- This part holds a heat sink upright in a vacuum cleaner's deck and keeps the motor's exhaust, below the deck, away from the circuit board above it.
- Deck window: 12 × 41 mm, corner radius 2 mm, through a plate about 3.05 mm thick. Datum: the window's centre, x across its width.
- Heat sink: aluminium, 2 mm thick (x = 1.5 to 3.5) and 36 mm wide, centred along the window. It is pushed through from above.
- Two motor leads, 2.2 mm across, pass at x = −3, 12 mm either side of centre.
- Fitted from below, before the motor goes in.
- Environment: dusty exhaust air, up to about 80 °C.
- Quantity: 100,000 a year.

Three things cross one window, and all must be tight without glue. A rubber plug does it; EPDM stands the warm air, and compression moulding suits a small solid piece.

The plug's waist is 12.4 × 41.4 mm, so the window squeezes it by 0.2 mm on every side. Underneath, a flange 1.5 mm thick reaches 1 mm past the window and sets the depth. On top, a lip only 0.55 mm high reaches 0.7 mm past the edge. Its sides slope by 30°, so it can be pushed up through the window and then holds behind the plate. It is also low enough to strip off the mould.

The slot is 1.6 × 35.6 mm for a plate of 2 × 36 mm, so the rubber grips the heat sink all round. The lead holes are 2 mm for 2.2 mm leads and close on the insulation in the same way.

The part in OpenSCAD (millimetres):

```openscad
/*
Sink seal. It holds the heat sink in the deck, and shuts the exhaust in round it and the motor's leads.

The window's centre, the brief's datum, lies here at x = 4.5, y = -26; z = 0 is the deck's top face, and z points up.
*/

$fn = 96;

WALL = 2.5;
REAR = 68;
WEDGE = 0.55;
TRIAC_AT = [6, -26];
SINK_PLATE = [-10, 59, -18, 18];
SINK_T = 2;
MOTOR_LEADS = [for (dy = [-12, 12]) TRIAC_AT + [-4.5, dy]];
eps = 0.01;

function slope(angle) = tan(angle);

// A rounded rectangle round the sink at z0 drawn to z1, narrowing by the draft.
module sink_window(grow, z0, z1, draft = 0) {
    h = z1 - z0;
    r = 2 + grow;
    translate([TRIAC_AT[0] - 1.5, TRIAC_AT[1], z0])
        hull()
            for (dx = [-1, 1], dy = [-1, 1])
                translate([dx * (12 / 2 - 2), dy * (41 / 2 - 2), 0])
                    cylinder(h = h, r1 = r, r2 = r - h * slope(draft));
}

x = TRIAC_AT[0];
y = TRIAC_AT[1];
under = -WALL - (REAR - 5) * slope(WEDGE) + x * sin(WEDGE);  // the deck's underside, which slopes by WEDGE, at the heat sink

module plate_slot() {
    translate([x + SINK_T / 2, y + (SINK_PLATE[2] + SINK_PLATE[3]) / 2, -6])
        linear_extrude(7)
            square([SINK_T - 0.4, SINK_PLATE[3] - SINK_PLATE[2] - 0.4], center = true);
}

module lead_holes() {
    for (p = MOTOR_LEADS)
        translate([p[0], p[1], -6])
            cylinder(h = 7, r = 1);
}

difference() {
    union() {
        sink_window(0.2, under - eps, 0.05 + eps);
        sink_window(1, under - 1.5, under);
        sink_window(0.7, 0.05, 0.6, 30);
    }
    plate_slot();
    lead_holes();
}
```
